Body of a carriage-borne alignment camera; 1,500 a year. It holds the optics in line under 30 N sideways, amid flux and alcohol mist. Room: 175 × 58 × 45 mm.

Datum: mounting face z = 0, body's middle x = y = 0.

- Carriage plate below: M2.5 at x −6.8 and 67.8, y ±10; 3 mm dowels between, y 0.
- Lens barrel: axis z 20, 20 mm journal, shoulder at x 29; clamp M3 at (23, ±14).
- Prism mount, z 11.5: M3 at (47.5, ±12.8), (71.5, 0); dowels (59.5, ±12.8).
- Sensor bracket, z 11.5: M3 at (−13.25, ±15.4).
- Main board, z 10.8: M3 at x −67 and −30, y ±18.5.
- Windows, x 59.5, both sides, lowered from above: U-shaped, 31 wide at the top, each side leaning in 5° down to the base at z 6; tongue 31.2 × 1.6, outer face y 24.2, foot z 4.4.
- Tail: D-sub (y 2.5, z 20.5), posts ±12.5 vertically, their M3 studs screwed into the wall; 1394 socket (−12, 25.8), screws ±7.5.
- Lid: 1 mm, eight M2.5.

The brief wants many accurate seats inside a light, hollow body. Milled from solid, most of the block would become chips, so I cast it in A356 by investment casting, stress relieve it and mill only the working faces. Powder coat protects the outside; seats and threads are masked.

The body is 160 × 52 × 39 mm. Side walls are 2.5 mm; the floor is 4 mm over the mounting pad and 3 mm elsewhere. The tail wall is 6 mm: the 1394 socket's screw heads sink 3 mm and still have 3 mm under them.

Screw seats stand on 6.5 mm bosses, so the cutter faces small pads and not the whole floor. Barrel saddle, bracket seats, mount seats and mount dowel holes all open upward and are cut in one set-up, which keeps the optics in line. The saddle stops 0.5 mm below the barrel's axis, so a clamp can close on the journal.

Each window notch has a 2 mm groove behind a 1.6 mm lip, and a milled sill that sets the window's height. A 0.9 mm rebate takes the lid.

The model, in build123d:

```python
"""Housing."""

from math import copysign, radians, tan
from build123d import *

LENGTH, WIDTH, HEIGHT = 160, 52, 39
NOSE_CORNER, TAIL_CORNER, CORNER_R = (4.5, 5), (6, 8.5), 16
PAD_H, EDGE_R, PAD_R = 1, 1.5, 1.5
PAD_TAIL, PAD_WAIST, PAD_WAIST_W = -23, (5.5, 56), 32.5
FLUTE_Y, FLUTE_R, FLUTE_DEPTH, FLUTE_TOP = 10.3, 13.5, 1, 27
WALL, NOSE_WALL, TAIL_WALL, FLOOR, CAST_R, ROOT_R = 2.5, 4, 6, 4, 1, 0.6
RIM = 0.7
REBATE = 0.9
LID_R = 3.5
LID_SCREWS = [(x, s * y) for x, y in ((-76.8, 17), (-14.5, 22.8), (42, 20.2), (76.8, 20.2)) for s in (-1, 1)]
POST_W, LID_TAP = 6.4, 5.8
VIEW_X, AXIS_Z = 59.5, 20
NOTCH_W, NOTCH_Z, NOTCH_TAPER, NOTCH_R = 31.5, 6, 5, 4.5
LIP, GROOVE_W, GROOVE_T, GROOVE_R, SILL_L = 1.6, 32, 2, 0.5, 16  # the sill is milled and sets the window's height
BOSS_D, SEAT_Z, BOARD_Z, SEAT_TAP, BLIND_Z = 6.5, 11.5, 10.8, 5.3, 9.5
SADDLE_X, SADDLE_L, SADDLE_W, SADDLE_RIB, CLAMP_GAP, CLAMP_Y, CLAMP_TAP = 23, 12, 35, 3, 1, 14, 7.8
FIXTURE_HOLES, FIXTURE_DEPTH = [(SADDLE_X, -11.5), (-12, 0)], 4  # 3 H7, for the fixture that the bare casting is gauged on
DOWEL_D, DOWEL_FIT, UNDER_REAM = 3, 0.02, (0.2, 0.6)  # ISO 2338: so much tight in the housing, and free in what they locate
PITCH = {2: 0.4, 2.5: 0.45, 3: 0.5}
DOVE_X = 30.5
DOVE_HOLES = [(x, y) for x in (-37.3, 37.3) for y in (-10, 10)]
CBORE_D, CBORE_DEPTH, DOVE_TAP = 5, 3, 6.3
DOVE_PINS = [(x, 0) for x, _ in DOVE_HOLES[::2]]
DOVE_PIN_L = 6
DOVE_SCREWS, DOVE_DOWELS = [[(DOVE_X + x, y) for x, y in places] for places in (DOVE_HOLES, DOVE_PINS)]
MOUNT_HOLES, MOUNT_PINS, MOUNT_PIN_L = [(-12, -12.8), (-12, 12.8), (12, 0)], [(0, -12.8), (0, 12.8)], 10
JOURNAL_D = 20
SENSOR_X = -20.5
BRACKET_L = 14.5
BRACKET_Y = 15.4
BRACKET_HOLES = [(BRACKET_L / 2, s * BRACKET_Y) for s in (-1, 1)]
BRACKET_SCREWS = [(SENSOR_X + x, y) for x, y in BRACKET_HOLES]
MAIN_SCREWS = [(x, y) for x in (-67, -30) for y in (-18.5, 18.5)]
DSUB_AT = (2.5, 20.5)
DSUB_PITCH = 25
LINK_AT = (-12, 25.8)
DSUB_CUTOUT = (20.8, 11.8)
DSUB_R = 2.5
LINK_CUTOUT = (13.2, 8)
LINK_CUTOUT_R = 1.6
LINK_EARS = [(0, -7.5), (0, 7.5)]
LINK_HOLE = 2.9
LINK_SCREWS = [(LINK_AT[0], LINK_AT[1] + z) for _, z in LINK_EARS]
DSUB_POSTS = [(DSUB_AT[0], DSUB_AT[1] + s * DSUB_PITCH / 2) for s in (-1, 1)]
MOUNT_SCREWS, MOUNT_DOWELS = [[(VIEW_X + x, y) for x, y in places] for places in (MOUNT_HOLES, MOUNT_PINS)]
SEATS = [(MOUNT_SCREWS + BRACKET_SCREWS, SEAT_Z), (MAIN_SCREWS, BOARD_Z)]
TIED_SEATS = [(DOVE_DOWELS[1], 0), *zip(BRACKET_SCREWS + MAIN_SCREWS, (-90, 90, -135, 135, -90, 90))]  # and the way to the wall
TWIN_BOSSES = [*zip(MOUNT_SCREWS, MOUNT_DOWELS), (FIXTURE_HOLES[1], DOVE_DOWELS[0])]
CLAMP_SCREWS = [(SADDLE_X, s * CLAMP_Y) for s in (-1, 1)]
SADDLE_Z, LID_Z = AXIS_Z - CLAMP_GAP / 2, HEIGHT - REBATE
UP, DOWN = (Align.CENTER, Align.CENTER, Align.MIN), (Align.CENTER, Align.CENTER, Align.MAX)
CUT = Mode.SUBTRACT


def tapped(d, depth):
    """A blind thread and its tap drill, down from z = 0."""
    with BuildPart() as hole:
        Cylinder(d / 2, depth, align=DOWN)
        Cylinder((d - PITCH[d]) / 2, depth + 1.6 * PITCH[d], align=DOWN)
    return hole.part


def reamed(d, depth):
    """A blind reamed hole and its drill, down from z = 0."""
    with BuildPart() as hole:
        Cylinder(d / 2, depth, align=DOWN)
        Cylinder((DOWEL_D - UNDER_REAM[0]) / 2, depth + UNDER_REAM[1], align=DOWN)
    return hole.part


def span(xs, width, r=0):
    """A rectangle from one x to the other, about y = 0."""
    with BuildSketch() as s, Locations((sum(xs) / 2, 0)):
        RectangleRounded(xs[1] - xs[0], width, r) if r else Rectangle(xs[1] - xs[0], width)
    return s.sketch


def plan(inset=0, r=1):
    """The housing's outline, with its four clipped corners."""
    x, y = LENGTH / 2, WIDTH / 2
    with BuildSketch() as s:
        with BuildLine():
            end = Line((x, 0), (x, y - NOSE_CORNER[1]))
            nose = RadiusArc(end @ 1, (x - NOSE_CORNER[0], y), -CORNER_R)
            side = Line(nose @ 1, (TAIL_CORNER[0] - x, y))
            tail = RadiusArc(side @ 1, (-x, y - TAIL_CORNER[1]), -CORNER_R)
            Line(tail @ 1, (-x, 0))
            mirror(about=Plane.XZ)
        make_face()
        if inset:
            offset(amount=-inset, kind=Kind.INTERSECTION)
        fillet([v for v in s.vertices() if abs(v.Y) > 1], r)
    return s.sketch


def notch(play=0, top=HEIGHT + 2):
    """The tapered U in each side wall, about the viewing axis."""
    half = lambda z: NOTCH_W / 2 - play + (z - HEIGHT) * tan(radians(NOTCH_TAPER))
    with BuildSketch() as s:
        Polygon(*[(side * half(z), z - AXIS_Z) for side, z in ((-1, NOTCH_Z), (1, NOTCH_Z), (1, top), (-1, top))], align=None)
        fillet(s.vertices().group_by(Axis.Y)[0], NOTCH_R)
    return s.sketch


def dee(length, width):
    """The D of a D-sub, with 10 degree flanks."""
    with BuildSketch() as s:
        Trapezoid(length + 0.4 * DSUB_R, width, 80, rotation=180)
        fillet(s.vertices(), DSUB_R)
    return s.sketch


def tail_openings():
    """The cut-outs for both sockets, in the housing's y and z."""
    with BuildSketch() as s:
        with Locations(DSUB_AT):
            add(dee(*DSUB_CUTOUT), rotation=90)
        with Locations(LINK_AT):
            RectangleRounded(*LINK_CUTOUT, LINK_CUTOUT_R)
    return s.sketch


def envelope(stock=0):
    """The housing's outside, solid: body, raised pad and two flutes."""
    with BuildPart() as p:
        with BuildSketch(Plane.XY.offset(PAD_H)):
            add(plan())
        extrude(amount=HEIGHT + stock - PAD_H)
        fillet(p.edges().group_by(Axis.Z)[0], EDGE_R)
        with BuildSketch(Plane.XY.offset(-stock)) as pad:
            add(span((PAD_TAIL, PAD_WAIST[0]), WIDTH + PAD_R / 2))
            add(span(PAD_WAIST, PAD_WAIST_W))
            add(span((PAD_WAIST[1], LENGTH), WIDTH + PAD_R / 2))
            fillet(pad.vertices(), PAD_R)
            add(plan(), mode=Mode.INTERSECT)
        extrude(amount=stock + PAD_H + EDGE_R)
        with Locations(*[(LENGTH / 2 + FLUTE_R - FLUTE_DEPTH, s * FLUTE_Y, FLUTE_TOP) for s in (-1, 1)]):
            Cylinder(FLUTE_R, HEIGHT, align=DOWN, mode=CUT)
            Sphere(FLUTE_R, mode=CUT)
    return p.part


def room(tied=()):
    """The inside's outline, less a post under each lid screw, and the bosses that are tied to a wall."""
    with BuildSketch() as s:
        add(span((TAIL_WALL - LENGTH / 2, LENGTH / 2 - NOSE_WALL), WIDTH - 2 * WALL))
        for (x, y), angle, width in [*((p, copysign(90, p[1]), POST_W) for p in LID_SCREWS), *((p, a, BOSS_D) for p, a in tied)]:
            with Locations(Location((x, y), angle) * Pos(width, 0)):
                SlotCenterToCenter(2 * width, width, mode=CUT)
        offset(amount=-CAST_R)
        offset(amount=CAST_R)
    return s.sketch


def casting(stock=0):
    """The housing before it is drilled, with stock on pad, rim, seats, sills and saddle."""
    with BuildSketch() as saddle, Locations((SADDLE_X, 0)):
        RectangleRounded(SADDLE_L, SADDLE_W, BOSS_D / 2)
        RectangleRounded(SADDLE_L - 2 * SADDLE_RIB, JOURNAL_D - 2 * SADDLE_RIB, CAST_R, mode=CUT)
    with BuildPart() as groove:
        Box(GROOVE_W, GROOVE_T, HEIGHT, align=UP)
        fillet(groove.edges(), GROOVE_R)
    with BuildPart() as well:
        with BuildSketch(Plane.XY.offset(FLOOR)):
            add(room(TIED_SEATS))
            add(saddle.sketch, mode=CUT)
            with Locations(*DOVE_SCREWS):
                Circle(BOSS_D / 2, mode=CUT)
            for (x0, y), (x1, _) in TWIN_BOSSES:
                with Locations(((x0 + x1) / 2, y)):
                    SlotCenterToCenter(x1 - x0, BOSS_D, mode=CUT)
        extrude(amount=BLIND_Z - FLOOR)
        fillet(well.edges().group_by(Axis.Z)[0], ROOT_R)
    with BuildPart() as p:
        add(envelope(stock))
        # The room, its bosses, and the saddle of the lens barrel
        add(well.part, mode=CUT)
        with BuildSketch(Plane.XY.offset(BLIND_Z)):
            add(room())
        extrude(amount=HEIGHT, mode=CUT)
        for places, z in SEATS:
            with Locations(*[(x, y, BLIND_Z) for x, y in places]):
                Cylinder(BOSS_D / 2, z + stock - BLIND_Z, align=UP)
        with BuildSketch(Plane.XY.offset(BLIND_Z)):
            add(saddle.sketch)
        extrude(amount=SADDLE_Z + stock - BLIND_Z)
        with Locations((SADDLE_X, 0, AXIS_Z + stock / 2)):
            Cylinder((JOURNAL_D - stock) / 2, SADDLE_L, rotation=(0, 90, 0), mode=CUT)
            Box(SADDLE_L, JOURNAL_D - stock, HEIGHT, align=UP, mode=CUT)
        for side in (-1, 1):
            with BuildSketch(Plane.XZ.offset(side * (WIDTH - WALL) / 2)), Locations((VIEW_X, AXIS_Z)):
                add(notch())
            extrude(amount=WALL / 2, both=True, mode=CUT)
            with Locations((VIEW_X, side * (WIDTH / 2 - LIP - GROOVE_T / 2), FLOOR)):
                add(groove.part, mode=CUT)
            with Locations((VIEW_X, side * (WIDTH - LIP) / 2, NOTCH_Z + stock)):
                Box(SILL_L, LIP, LIP, align=DOWN)
    return p.part


with BuildPart() as p:
    add(casting())
    with BuildSketch(Plane.XY.offset(LID_Z)):
        add(plan(RIM, LID_R))
    extrude(amount=REBATE, mode=CUT)
    for places, z, d, depth in ((LID_SCREWS, LID_Z, 2.5, LID_TAP), (CLAMP_SCREWS, SADDLE_Z, 3, CLAMP_TAP), *((*seat, 3, SEAT_TAP) for seat in SEATS)):
        with Locations(*[(x, y, z) for x, y in places]):
            add(tapped(d, depth), mode=CUT)
    with Locations(*[(x, y, BLIND_Z) for x, y in MOUNT_DOWELS]):
        add(reamed(DOWEL_D - DOWEL_FIT, MOUNT_PIN_L / 2), mode=CUT)
    for places, hole in ((DOVE_SCREWS, tapped(2.5, DOVE_TAP)), (FIXTURE_HOLES, reamed(DOWEL_D, FIXTURE_DEPTH)), (DOVE_DOWELS, reamed(DOWEL_D - DOWEL_FIT, DOVE_PIN_L / 2))):
        with Locations(*places):
            add(hole, rotation=(180, 0, 0), mode=CUT)
    with BuildSketch(Plane.YZ.offset(-LENGTH / 2)):
        add(tail_openings())
        with Locations(*DSUB_POSTS):
            Circle(3 / 2)
    extrude(amount=TAIL_WALL + 1, mode=CUT)
    with Locations(*[Location((-LENGTH / 2, y, z), (0, -90, 0)) for y, z in LINK_SCREWS]):
        CounterBoreHole(LINK_HOLE / 2, CBORE_D / 2, CBORE_DEPTH, TAIL_WALL + 1)

result = p.part
```
